We need 10,000 impellers a year for a coolant pump that gives 145 L/min at 4 m. The casing loses about 5 m more (estimate). The impeller turns at 3,450 rpm, anticlockwise from above, on a vertical shaft.

Depths run from its seat, a 17 mm shim under the shaft's shoulder. Below it the shaft is 11 mm thick and 27 mm long, with M5 tapped in its end. A round-ended 4 x 4 x 10 mm key, centred 7 mm down, stands 1.5 mm out. Liquid enters from above through a 46 mm eye in a flat wall whose underside is 18 mm down. The casing floor is 37.5 mm down, and the spiral wall comes to 40 mm from the axis.

Loads are 4 N m of torque and 300 N of upward thrust, which lifts the shaft up to 0.2 mm. The emulsion or oil, 0 to 60 °C, carries 4 mm chips.

About 9 m of head is needed. At 76 mm across, the rim runs at π × 0.076 × 3,450 / 60 = 13.7 m/s, and u²/2g is 9.6 m; the real head is to be tested.

Brass does not rust in emulsion, and a gravity die repeats the six vanes closely, which helps balance. They trail the rotation and thin from 3.5 to 3 mm, so they leave the die. Channels are 7 mm high and about 8 mm wide at the narrowest, so the chips pass.

The vane tops are turned 18.5 mm below the seat. That leaves 0.5 mm under the wall, or 0.3 mm with the shaft lifted.

The disc is 3 mm thick. Thrust acting 16 mm out from the hub bends it at 6 × 300 × 16 / (72 × 3²) = 44 MPa, low for brass.

The hub ends 1.5 mm past the shaft, so a screw and washer clamp it against the shim. A broached keyway takes the torque.

CAD program (CadQuery, mm):

```python
"""Impeller, upright as it runs: z points up along the shaft, and the seat that depths run from is at z = -84."""

from math import cos, hypot, radians, sin, sqrt
import cadquery as cq

JOINT_Z = -102
IMPELLER_D, VANES, VANE_H, VANE_T, VANE_GAP, DISC_T = 76, 6, 7, 3.5, 0.5, 3
VANE_ROOT, VANE_TIP, VANE_R = (20, 0), (38, -73), 32  # swept back to 23 degrees at the rim
HUB_D = 21
HUB_BORE = 11
HUB_TOP = -84
KEY_W = 4
KEY_IN_HUB = 1.8
IMPELLER_STOCK = 1
RIM_STOCK = 4
VANE_TOP = JOINT_Z - VANE_GAP
DISC_TOP = VANE_TOP - VANE_H
HUB_END = DISC_TOP - DISC_T


def polar(r, degrees):
    return r * cos(radians(degrees)), r * sin(radians(degrees))


def turned(profile):
    """A solid of revolution about z from (r, z) corners."""
    return cq.Workplane("XZ").polyline(profile).close().revolve(360, (0, 0, 0), (0, 1, 0))


def vane(height):
    """One drafted vane: a round-ended slot along the camber arc."""
    root, tip = cq.Vector(*polar(*VANE_ROOT)), cq.Vector(*polar(*VANE_TIP))
    chord = tip - root
    centre = (root + tip) * 0.5 + cq.Vector(chord.y, -chord.x).normalized() * sqrt(VANE_R**2 - (chord.Length / 2) ** 2)
    outer, inner = VANE_R + VANE_T / 2, VANE_R - VANE_T / 2
    root_dir, tip_dir = (root - centre).normalized(), (tip - centre).normalized()
    start = centre + tip_dir * outer
    return (
        cq.Workplane("XY", origin=(0, 0, DISC_TOP))
        .moveTo(start.x, start.y)
        .radiusArc(centre + root_dir * outer, -outer)
        .tangentArcPoint(centre + root_dir * inner, relative=False)
        .radiusArc(centre + tip_dir * inner, inner)
        .tangentArcPoint(start, relative=False)
        .close()
        .extrude(height, taper=2)
    )


def impeller_casting(stock=IMPELLER_STOCK):
    r, hub, back = IMPELLER_D / 2 + RIM_STOCK, HUB_D / 2, HUB_END - stock
    body = turned([(HUB_BORE / 2 - stock, back), (r, back), (r - 0.2, DISC_TOP), (hub + 1, DISC_TOP), (hub, HUB_TOP + stock),
                   (HUB_BORE / 2 - 2 * stock, HUB_TOP + stock)])
    # the foot of the hub is the fourth smallest circle
    body = body.edges(cq.selectors.RadiusNthSelector(3)).fillet(4)
    blade = vane(VANE_H + stock)
    for i in range(VANES):
        body = body.union(blade.rotate((0, 0, 0), (0, 0, 1), 360 / VANES * i))
    # vane roots: the edges on the disc's top that are not centred on the axis
    return body.edges().filter(
        lambda e: abs(e.Center().z - DISC_TOP) < 0.01 and hypot(e.Center().x, e.Center().y) > 1
    ).fillet(1.5)


r = IMPELLER_D / 2
machined = turned([(HUB_BORE / 2, HUB_END), (r, HUB_END), (r, VANE_TOP),
                   (HUB_D / 2 + 4, VANE_TOP), (HUB_D / 2 + 4, HUB_TOP), (HUB_BORE / 2, HUB_TOP)])
keyway = cq.Workplane("XY", origin=(0, 0, HUB_END)).box(
    HUB_BORE / 2 + KEY_IN_HUB, KEY_W, HUB_TOP - HUB_END, centered=(False, True, False)
)

result = impeller_casting().intersect(machined).cut(keyway)
```
